Job: the turning ring of an underwater wrist's pitch joint, tying bearings, hub plate and yoke together. z = 0 is the hub plate's back face, plus toward the yoke.

- Hub plate: 127.9 mm across; eight M3 screws on 120.4 mm, 4.5 mm out. Its 114.26 mm spigot reaches down to z = -2.33 and clamps the outer bearing rings.
- Bearing pair: 114.3 mm outside, z = -2.6 to -15.3, with a 0.3 mm shim in front; touch nothing inside 110.2 mm.
- Yoke: flat back at z = 6.7, with a face seal from 128 to 132.2 mm. Eight M4 screws at radius 69.5 mm (±26°, ±44° about 0° and 180°), 6.7 mm out; four at radius 85 (±31°), 5.7 out. Two 4.1 mm dowel holes at radius 69.5, 0° and 180°.
- Fixed band: front at z = -0.3; recess 149.4 mm to z = -9.7, with a 3.3 mm chamfer left in its floor corner, then 121 mm.
- A lip seal runs on this part at z = -17.3, 111 to 119 mm.
- Skin: 45° cone, 188.4 mm at z = 6.7.

120 N m torque, 55 N m bending. Four yearly.

Torque enters through the hub plate and leaves through the yoke's screws, so one rigid ring links both. It is turned from 6061 and hard anodised for the lip seal that runs on its back.

Inside, a 114.3 mm seat ends at a 110.6 mm lip that stops the outer bearing rings. Above it a 128 mm recess takes the hub plate, with eight M3 threads in its floor.

The outer flange is only 6.6 mm thick, because the fixed band stands just behind it. That suits the four outer M4 screws, tapped through. The eight inner ones get threads 8.5 mm deep, so a boss 148 mm across goes down to z = -9. It clears the band's recess by 0.7 mm at the side and the floor; the flange itself clears the band by 0.4 mm.

At 120 N m the inner screw circle needs about 120 / 0.0695 = 1,730 N of friction. Two reamed 4 mm holes hold the dowels that clock the yoke.

CAD program (FreeCAD, mm):

```python
"""Pitch ring."""

import math
import FreeCAD as App
import Part
from FreeCAD import Vector

LEAD = 0.4
PITCHES = {1.6: 0.35, 2: 0.4, 2.5: 0.45, 3: 0.5, 4: 0.7, 5: 0.8}  # ISO 261
DRILL_POINT = 118
MAIN_RACE_OUTSIDE = 114.3
RACE_BACK = -15.3
RING_BACK = -17.3
RACE_LIP = 110.6
RING_D = 119
HUB_D = 128
HUB_CIRCLE = 120.4
HUB_BOLTS = 8
APEX = 171.5  # band, ring and yoke lie on one 45 degree cone whose apex is this far behind the wrist's centre (z = 84 here); the next three heights are measured from that centre too
BAND_FRONT = -84.3
PITCH_FACE = -84
YOKE_BACK = -77.3
INNER_BOLT_R = 69.5
INNER_BOLT_ANGLES = (26, 44)
OUTER_BOLT_R = 85
OUTER_BOLT_ANGLES = (31,)
YOKE_DOWEL_D = 4
YOKE_DOWEL_L = 10
DOWN = App.Rotation(Vector(1, 0, 0), 180)


def polar(r, angle, z):
    return Vector(r * math.cos(math.radians(angle)), r * math.sin(math.radians(angle)), z)


def circle(d, count, z):
    return [polar(d / 2, 360 * k / count, z) for k in range(count)]


def tapped(m, places, depth, through=False):
    """A tapped hole; a blind one is drilled two pitches deeper than its thread."""
    p = PITCHES[m]
    depth += 2 * p * through
    return places, [(m, depth), (round(m - p, 2), depth + 2 * p)]


def reamed(d, places, depth):
    return places, [(d, depth), (d - 0.2, depth + 0.6)]


def quadrants(r, angles, z):
    return [polar(r, half + side * a, z) for half in (0, 180) for side in (1, -1) for a in angles]


HUB_THREADS = tapped(3, circle(HUB_CIRCLE, HUB_BOLTS, 0), 5.5)
PITCH_RING_HOLES = [HUB_THREADS, tapped(4, quadrants(INNER_BOLT_R, INNER_BOLT_ANGLES, YOKE_BACK - PITCH_FACE), 8.5),
                    tapped(4, quadrants(OUTER_BOLT_R, OUTER_BOLT_ANGLES, YOKE_BACK - PITCH_FACE), YOKE_BACK - PITCH_FACE, through=True),
                    reamed(YOKE_DOWEL_D, circle(2 * INNER_BOLT_R, 2, YOKE_BACK - PITCH_FACE), YOKE_DOWEL_L / 2)]


def outline(*corners):
    """A half section in the XZ plane from (diameter, z) or (diameter, z, chamfer)."""
    spots, points = [Vector(c[0] / 2, 0, c[1]) for c in corners], []
    for k, (corner, spot) in enumerate(zip(corners, spots)):
        beside = (spots[k - 1], spots[(k + 1) % len(spots)])
        points += [spot + (other - spot).normalize() * corner[2] for other in beside] if len(corner) > 2 else [spot]
    return Part.Face(Part.makePolygon(points + points[:1]))


def turn(section):
    return section.revolve(Vector(0, 0, 0), Vector(0, 0, 1), 360)


def drill(body, table):
    """Cuts each row of holes, with its thread at the major diameter and the drill's point."""
    cutters = []
    for places, steps in table:
        corners, z = [(0, 0)], 0
        for d, depth in steps:
            corners += [(d, z), (d, depth)]
            z = depth
        tip = steps[-1][0] / 2 / math.tan(math.radians(DRILL_POINT / 2))
        cutter = turn(outline(*corners, (0, z + tip)))
        cutters += [cutter.transformed(App.Placement(p, DOWN).toMatrix()) for p in places]
    return body.cut(cutters)


def on_cone(z):
    """The diameter of the common cone at z, measured from the wrist's centre."""
    return 2 * (APEX + z)


def race_seat():
    """The corners of the main bearings' seat and lip, from front to back."""
    return (MAIN_RACE_OUTSIDE, 0, LEAD), (MAIN_RACE_OUTSIDE, RACE_BACK), (RACE_LIP, RACE_BACK), (RACE_LIP, RING_BACK), (RING_D, RING_BACK)


front, back, boss = YOKE_BACK - PITCH_FACE, BAND_FRONT + 0.4 - PITCH_FACE, 2 * INNER_BOLT_R + 9
ring = turn(outline(*race_seat(), (RING_D, -9), (boss, -9, 3), (boss, back), (on_cone(PITCH_FACE + back), back), (on_cone(YOKE_BACK - 0.4), front - 0.4),
                    (on_cone(YOKE_BACK - 0.4), front), (HUB_D, front, LEAD), (HUB_D, 0)))

result = drill(ring, PITCH_RING_HOLES)
Part.show(result)
```
